- Two of these carry a grapple shell and form the lever by which a hydraulic cylinder closes it.
- Datum: the shell's pivot axis; x outward, y up.
- Pivot tube: 70 mm outside, at the datum. Cross tube: 65 mm outside, at (104, 26).
- Lever pin: 40 mm, at (−23.4, 81.7). Its locking flag is held by an M8 screw 75 mm from the pin, 29° below the x direction.
- The shell's curved skin, inner radius 320 mm about (2, −152), is fixed to the rib's back; stiffening bars along its top edge butt against the rib's sides.
- Across the shell, links run out to 81.5 mm from the middle and the frame's cheeks begin at 110. The 6 mm flag lies between rib and cheek.
- Load per rib: up to 70 kN at the lever pin, pushing outward at 4° above the x direction when the shell is open and at 57° when it is shut. It is reacted at the pivot and at a blade edge 542 mm away.
- Wet, abrasive rubble. 400 a year.

Lever, hub and back support are one flat outline, so the cylinder's force reaches the skin without a joint in the lever. It is laser cut from S355, which welds well to tubes and skin.

Between links and cheeks there are 28.5 mm, and the flag takes 6. A thickness of 18 mm leaves 0.5 mm to the links and 4 mm from flag to cheek. Pin pressure is then 70,000 / (40 × 18) = 97 MPa.

The eye has a 38 mm radius, so 18 mm of steel surrounds the bore. The hub's 50 mm radius leaves about 15 mm round the pivot tube. Hollows of 30 and 40 mm radius lead lever and hub into the body without sharp corners, and the back follows the skin over 55° of arc.

Tube holes have 0.4 mm of play for welding. The lever's eye is bored in line with its partner afterwards. A 6.8 mm hole in the body takes a jig screw.

The part in build123d (millimetres):

```python
"""Drive rib."""

from math import asin, atan2, cos, degrees, dist, radians, sin
from build123d import *

def polar(radius, angle, centre=(0, 0)):
    return centre[0] + radius * cos(radians(angle)), centre[1] + radius * sin(radians(angle))


def heading(a, b):
    return degrees(atan2(b[1] - a[1], b[0] - a[0]))


M8 = (8, 1.25)
JIG_HOLE = 6.8
RUN_PLAY, WELD_GAP = 0.05, 0.4
HIGH_LEVER, HIGH_ANGLE = 85, 106  # right shell: cylinder and links
HIGH_EYE = polar(HIGH_LEVER, HIGH_ANGLE)
RIB_T = 18
BLADE_T = 12
BACK_CENTRE, BACK_R, BACK_END = (2, -152), 332, 51
SKIN_R = BACK_R - BLADE_T
RIB_R = SKIN_R - RUN_PLAY
TUBE_AT = (104, 26)
TUBE_D = 65
HUB_R, LUG_R = 50, 38
RIB_JIG_HOLE = (190, 10)
RIB_TOE = -4  # where the ribs run out on the skin
BOSS_D = 70
LEVER_D = 40
HIGH_FLAG_ARM, HIGH_FLAG_ANGLE = 75, -29  # rod eye and links both drag this pin round, so its flag is long


def contour(*circles):
    """The face inside a belt that runs anticlockwise round circles (x, y, r). r < 0 is a hollow, r = 0 a corner."""
    runs = []
    for a, b in zip(circles, circles[1:] + circles[:1]):
        normal = heading(a, b) + degrees(asin(round((a[2] - b[2]) / dist(a[:2], b[:2]), 12))) - 90
        runs.append((polar(a[2], normal, a), polar(b[2], normal, b), normal))
    with BuildSketch() as sketch:
        with BuildLine():
            for circle, (_, arrives, before), (leaves, goes_to, after) in zip(circles, runs[-1:] + runs, runs):
                if circle[2]:
                    sweep_angle = (after - before) % 360 - (360 if circle[2] < 0 else 0)
                    ThreePointArc(arrives, polar(circle[2], before + sweep_angle / 2, circle), leaves)
                if dist(leaves, goes_to) > 1e-4:
                    Line(leaves, goes_to)
        make_face()
    return sketch.sketch


UP = (0, 0, 1)
lever = [(58, 92, -30), (*HIGH_EYE, LUG_R), (0, 0, HUB_R), (76, -63, -40)]
eye = HIGH_EYE
flag_arm = HIGH_FLAG_ARM
flag_angle = HIGH_FLAG_ANGLE

with BuildPart() as plate:
    extrude(contour((*polar(RIB_R - 10, RIB_TOE, BACK_CENTRE), 0), (*polar(RIB_R, RIB_TOE, BACK_CENTRE), 0), (*BACK_CENTRE, RIB_R),
                    (*polar(RIB_R, BACK_END, BACK_CENTRE), 0), *lever, (150, -170, -148)), RIB_T, dir=UP)
    Hole((BOSS_D + WELD_GAP) / 2)
    with Locations(TUBE_AT):
        Hole((TUBE_D + WELD_GAP) / 2)
    with Locations(RIB_JIG_HOLE):
        Hole(JIG_HOLE / 2)
    with Locations(eye):
        Hole(LEVER_D / 2)
    with Locations(polar(flag_arm, flag_angle, eye)):
        Hole(M8[0] / 2)

result = plate.part
```
